A 23 kg helicopter drone lands on two long runners. Design one runner.

- Two clips, each 34 mm wide with a 25 mm bore, grip it 306 mm apart and close tight round it.
- It must reach at least 250 mm ahead of and behind the midpoint between the clips.
- A cap, turned to suit, finishes each end and stands out by 18 mm. An M3 screw, 8 mm from the end, holds the cap from above.
- In a hard landing one runner takes 520 N, and on rough ground all of it may come on one end.
- It slides on grass, gravel and concrete in all weathers.
- The machine is carried by hand, so mass counts.
- We need 10 a year.

The clips ask for a round 25 mm runner. A tube gives that with little mass, so I saw it from stock 6061-T6 with a 1.5 mm wall.

It is 554 mm long, 277 mm each way from the middle, which passes the 250 mm asked and leaves 124 mm beyond each clip's centre. The worst case is the whole 520 N on the tip of one cap: 520 × 142 mm = 74 N m. The tube's section modulus is 614 mm³, so the stress is 120 MPa against about 275 at yield. If the load lands midway between the clips it is lower, 520 × 306 / 4 = 40 N m, or 65 MPa.

The only machining is a 3.4 mm hole 8 mm from each end, through the upper wall alone. The cap's screw head then stays off the ground, and the underside has no hole to catch or wear.

CAD program (build123d, mm):

```python
"""Skid. It lies along z from one end, so the midpoint between the clips is at z = 277; +x is up."""

from build123d import *

X = Vector(1, 0, 0)
Z = Vector(0, 0, 1)
STANDING = (Align.CENTER, Align.CENTER, Align.MIN)
CUT = Mode.SUBTRACT
SKID_D = 25
SKID_WALL = 1.5
SKID_LENGTH = 554
SKID_CAP_SCREW = 8


def at(point, z=Z, x=None):
    """The place at a point whose z axis, and x axis if given, point these ways."""
    return Location(Plane(origin=point, x_dir=x, z_dir=z))


def boss(spots, along, d, length, mode=Mode.ADD):
    with Locations(*[at(spot, along) for spot in spots]):
        Cylinder(d / 2, length, align=STANDING, mode=mode)


def drill(spots, along, d, depth):
    boss(spots, along, d, depth, CUT)


def make_round_tube(d, bore, length):
    with BuildPart() as piece:
        Cylinder(d / 2, length, align=STANDING)
        if bore:
            drill([(0, 0, 0)], Z, bore, length)
    return piece.part


with BuildPart() as piece:
    add(make_round_tube(SKID_D, SKID_D - 2 * SKID_WALL, SKID_LENGTH))
    drill([(SKID_D / 2, 0, z) for z in (SKID_CAP_SCREW, SKID_LENGTH - SKID_CAP_SCREW)], -X, 3.4, SKID_D / 2)

result = piece.part
```
